The fixed housing of a robot's shoulder joint joins a strain wave gear, its output bearing and the base. Datum: the seat of the gear's toothed ring, z positive toward the motor.
- Toothed ring 70 x 7.5 with twelve M3 screws on a 62 mm circle, first at 15°; behind it a motor adapter, 69.99 across, to z = 16. Both must be centred.
- An O-ring 53 x 1.5 seals the ring's seat.
- The gear's flexing cup, 51 mm across, reaches to z = −21.3.
- Crossed roller bearing, 65 outside, from z = −27.3 to −37.3, held by a ring threaded M67 x 0.75 that ends at z = −43.1.
- Base: recess 86 mm, floor at z = 14.2, rim at −4.3; eight M4 threads on 79 mm, first at 22.5°.
- A moving link turns round the outer end, with a bore of at least 73.9.
- Loads: 56 N m of torque, 168 N m of tilt, 5.5 kN sideways in a crash.
- 1,500 a year.

Gear, bearing and base meet on one axis here, so I make one turned piece of C45, blackened. Steel takes the fine M67 thread in a thin wall and expands like the bearing.

The body is 71 mm outside. That leaves 3 mm round the bearing, 2 mm at the thread, and still clears the moving link. The flange, 85.96 across, fills the base's recess from floor to rim. Its 18.5 mm of height also forms a 70 mm bore 14.2 deep, which centres the toothed ring and then 6.7 mm of the motor adapter. Eight 4.5 mm holes pass through it from the output side.

Inside, a 52.3 bore gives the cup room to flex. Its end is the shoulder for the bearing, relieved to 56 mm over the last millimetre so that only the outer ring touches. A step 1.2 deep squeezes the 1.5 mm O-ring by a fifth. The M3 threads are 7 deep.

The part in build123d (millimetres):

```python
"""Shoulder gear housing."""

import math
from dataclasses import dataclass
from build123d import *

FIT = 0.04
EDGE = 0.5
PITCH = {2.5: 0.45, 3: 0.5, 4: 0.7, 5: 0.8, 6: 1, 8: 1.25}
CLEAR = {2.5: 2.9, 3: 3.4, 4: 4.5, 5: 5.5, 8: 9}
DOWN = (0, 0, -1)
ON_TOP = (Align.CENTER, Align.CENTER, Align.MIN)


def ring(pcd, count, start=0, at=(0, 0)):
    """Places on a bolt circle; count may be a list of angles."""
    angles = [start + 360 * k / count for k in range(count)] if isinstance(count, int) else count
    return [(at[0] + pcd / 2 * math.cos(math.radians(a)), at[1] + pcd / 2 * math.sin(math.radians(a))) for a in angles]


def level(spots, z):
    return [(x, y, z) for x, y in spots]


@dataclass
class Holes:
    """Like holes. kind: "drill", "flat" (a counterbore), "ream", "tap" or "sink" (for a countersunk head)."""
    name: str
    spots: list
    along: tuple
    d: float
    depth: float
    kind: str = "drill"
    through: bool = False
    fine: float = 0
    mouth: float = 0  # its chamfer

    @property
    def pitch(self):
        return self.fine or PITCH[self.d]

    @property
    def core(self):
        return round(self.d - self.pitch, 2)

    @property
    def core_depth(self):
        return self.depth + (0 if self.through else 2 * self.pitch)


def clearance(name, spots, along, screw, depth):
    return Holes(name, spots, along, CLEAR[screw], depth, through=True)


def tapped(name, spots, along, screw, depth, through=False, fine=0):
    return Holes(name, spots, along, screw, depth, "tap", through, fine)


@dataclass(frozen=True)
class Bearing:
    bore: float
    od: float
    width: float
    inner: float  # outside of the inner ring, or the rollers' circle


B688 = Bearing(8, 16, 5, 10.6)
B698 = Bearing(8, 19, 6, 11.5)
B6901 = Bearing(12, 24, 6, 15.8)


@dataclass(frozen=True)
class Connector:
    """A socket on the side of a motor."""
    high: float
    wide: float
    angle: float
    stub: float


BELL_SPIGOT = 7
BELL_COLLAR = 8
RESOLVER_LONG = 7
LID_T = 0.8
POWER_SOCKET, RESOLVER_SOCKET = Connector(5, 13, -13, 2.6), Connector(4.5, 8, 20, 3)  # one row of four pins at 3 mm, on the housing; two rows of four at 1.5, on the bell
SOCKET_STUB = 4


@dataclass(frozen=True)
class Motor:
    od: float
    stator: float
    stator_bore: float
    stack: float
    end_turns: float
    rotor_bore: float
    bearing: Bearing
    front_bearing: Bearing
    pilot: float
    flange: float
    flats: float
    pcd: float
    angles: tuple

    @property
    def front(self):  # inner face of the front bearing
        return self.bearing.width - 1

    @property
    def stack_z(self):
        return self.front + 1 + self.end_turns

    @property
    def bell_z(self):
        return self.stack_z + self.stack + self.end_turns + 1

    @property
    def joint_z(self):  # where housing and bell meet
        return self.bell_z + BELL_SPIGOT + self.bearing.width - 5

    @property
    def length(self):
        return self.joint_z + BELL_COLLAR

    @property
    def resolver_z(self):
        return self.length - LID_T - RESOLVER_LONG

    @property
    def sockets(self):  # with their heights: at the rear end turns, and at the resolver
        return {POWER_SOCKET: self.bell_z - SOCKET_STUB / 2 - 0.2, RESOLVER_SOCKET: self.length - BELL_COLLAR / 2}


EVERY_30 = tuple(range(15, 360, 30))
MOTOR_100 = Motor(38, 35, 19, 25, 3.5, 10, B688, B698, 35, 49.8, 38.4, 44, (45, 135, 225, 315))
MOTOR_200 = Motor(55, 50, 28, 32, 4.5, 15, B6901, B6901, 50, 69.8, 0, 62, EVERY_30)
CLAMP_SUNK = 2
RETAINER_T = 5.8
RETAINER_NOSE = 1.8
RETAINER_PITCH = 0.75
SHIM, CLAMP_NIP = 0.15, 0.03  # friction shims carry the torque across the clamp ring, and from the elbow's flange into its link; the hub is faced to suit its bearing


@dataclass(frozen=True)
class Gear:
    size: int
    od: float  # circular spline: outside, width, bolt circle, angles of its screws
    wide: float
    pcd: float
    screws: tuple
    teeth_d: float
    cup_z: float  # flexspline: output face, boss, bore, bolt circle, screws
    boss: float
    boss_bore: float
    cup_pcd: float
    cup_screws: int
    hub: float  # wave generator: hub, which looks into the cup, its end, bore
    hub_z: float
    shaft: float
    adapter_t: float
    o_ring: tuple
    input_seal: tuple  # bore, outside, width
    bearing: Bearing
    clamp_t: float
    body: float  # housing: outside, neck (diameter, from), flange (diameter, lower and upper face), its screws
    neck: tuple
    flange: tuple
    mount: tuple
    output: float  # output flange: diameter, thickness, pilot, bolt circle, screws, thread depth
    output_t: float
    output_pilot: float
    output_pcd: float
    output_screws: int
    output_thread: float
    seal: tuple
    motor: Motor

    @property
    def clamp_z(self):  # upper face of the crossed roller bearing
        return self.cup_z - self.clamp_t

    @property
    def bearing_z(self):  # and its lower face
        return self.clamp_z - self.bearing.width

    @property
    def output_z(self):
        return self.bearing_z - self.output_t

    @property
    def retainer_z(self):
        return self.bearing_z - RETAINER_T

    @property
    def retainer(self):  # its thread
        return self.bearing.od + 2

    @property
    def stub_z(self):  # end of the output flange's hub
        return self.clamp_z - CLAMP_SUNK - SHIM - CLAMP_NIP

    @property
    def generator_z(self):  # upper face of the wave generator
        return self.wide - 0.3

    @property
    def motor_z(self):
        return self.wide + self.adapter_t

    @property
    def boss_z(self):  # inner face of the cup's boss
        return self.cup_z + round(0.084 * self.teeth_d, 1)

    @property
    def dowel(self):
        return ring(self.output_pcd, 1, 180 / self.output_screws)


SHOULDER = Gear(size=20, od=70, wide=7.5, pcd=62, screws=EVERY_30, teeth_d=50.8, cup_z=-21.3, boss=32, boss_bore=16, cup_pcd=24, cup_screws=8,
                hub=20.9, hub_z=-4.7, shaft=9, adapter_t=8.5, o_ring=(53, 1.5), input_seal=(12, 19, 3), bearing=Bearing(40, 65, 10, 52), clamp_t=6,
                body=71, neck=(), flange=(86, -4.3, 14.2), mount=(79, 8, 4),
                output=50, output_t=17, output_pilot=20, output_pcd=38, output_screws=8, output_thread=10, seal=(50, 58, 4), motor=MOTOR_200)
ELBOW = Gear(size=17, od=60, wide=6.5, pcd=54, screws=tuple(a for a in EVERY_30 if a not in MOTOR_100.angles), teeth_d=43.18, cup_z=-21.4, boss=27.2, boss_bore=11, cup_pcd=19, cup_screws=6,
             hub=18.8, hub_z=-4.6, shaft=6, adapter_t=8, o_ring=(45, 1), input_seal=(8, 15, 3), bearing=Bearing(30, 55, 10, 42.1), clamp_t=3,
             body=61, neck=(63, -4.5), flange=(76, 12.5, 15.5), mount=(69.5, 12, 3),
             output=40, output_t=6.5, output_pilot=12, output_pcd=24, output_screws=6, output_thread=6, seal=(40, 47, 4), motor=MOTOR_100)


def turned(*corners):
    """A body of revolution from the corners of its half section: diameter, height, and a chamfer where there is one."""
    with BuildPart() as body:
        with BuildSketch(Plane.XZ) as half:
            Polygon(*[(d / 2, z) for d, z, *_ in corners], align=None)
            for d, z, *size in corners:
                if size:
                    chamfer(half.vertices().sort_by_distance((d / 2, z, 0))[0], size[0])
        revolve(axis=Axis.Z)
    return body.part


def drill(*sets):
    """Cuts sets of holes into the part that is being built."""
    for h in sets:
        with Locations(*[Plane(at, z_dir=h.along).location for at in h.spots]):
            Cylinder(h.d / 2, h.depth, align=ON_TOP, mode=Mode.SUBTRACT)
            if h.kind == "tap" and not h.through:
                Cylinder(h.core / 2, h.core_depth, align=ON_TOP, mode=Mode.SUBTRACT)
            if h.kind == "sink":
                Cone(h.d, h.d / 2, h.d / 2, align=ON_TOP, mode=Mode.SUBTRACT)
            if h.mouth:
                Cone(h.d / 2 + h.mouth, h.d / 2, h.mouth, align=ON_TOP, mode=Mode.SUBTRACT)


SHOULDER_MOUNT = ring(*SHOULDER.mount[:2], 22.5)
ELBOW_MOUNT = ring(*ELBOW.mount[:2], 0)


def spline_screws(g):
    return ring(g.pcd, g.screws)


def o_ring_step(g):
    """Diameter and depth of the step that squeezes the O-ring by a fifth."""
    bore, cord = g.o_ring
    return bore + 2.25 * cord, 0.8 * cord


GEAR_MOUNTS = {SHOULDER: SHOULDER_MOUNT, ELBOW: ELBOW_MOUNT}


def gear_housing_holes(g):
    _, low, high = g.flange
    return [tapped("circular spline", level(spline_screws(g), 0), DOWN, 3, 7), clearance("mounting screws", level(GEAR_MOUNTS[g], high), DOWN, g.mount[2], high - low)]


def retainer_thread(g, spare=0):
    """Diameter, pitch, from, to."""
    return g.retainer, RETAINER_PITCH, g.retainer_z, g.bearing_z - RETAINER_NOSE + spare


g = SHOULDER

(flange, low, high), b, (step, deep), (d, pitch, end, thread_top) = g.flange, g.bearing, o_ring_step(g), retainer_thread(g, 0.3)
room, relief, run_out = round(1.03 * g.teeth_d, 1), b.inner + 4, thread_top + 1.5 * pitch
neck = [(g.body, g.neck[1]), (*g.neck, 0.3), (g.neck[0], low)] if g.neck else [(g.body, low)]
with BuildPart() as housing:
    add(turned((d, end), (g.body, end, 0.3), *neck, (flange - FIT, low, 0.3), (flange - FIT, high, EDGE), (g.od, high, EDGE), (g.od, 0), (step, 0), (step, -deep), (room, -deep),
               (room, g.clamp_z + 1), (relief, g.clamp_z + 1), (relief, g.clamp_z), (b.od, g.clamp_z), (b.od, run_out, 0.3), (d - pitch, run_out), (d - pitch, thread_top), (d, thread_top)))
    drill(*gear_housing_holes(g))

result = housing.part
```
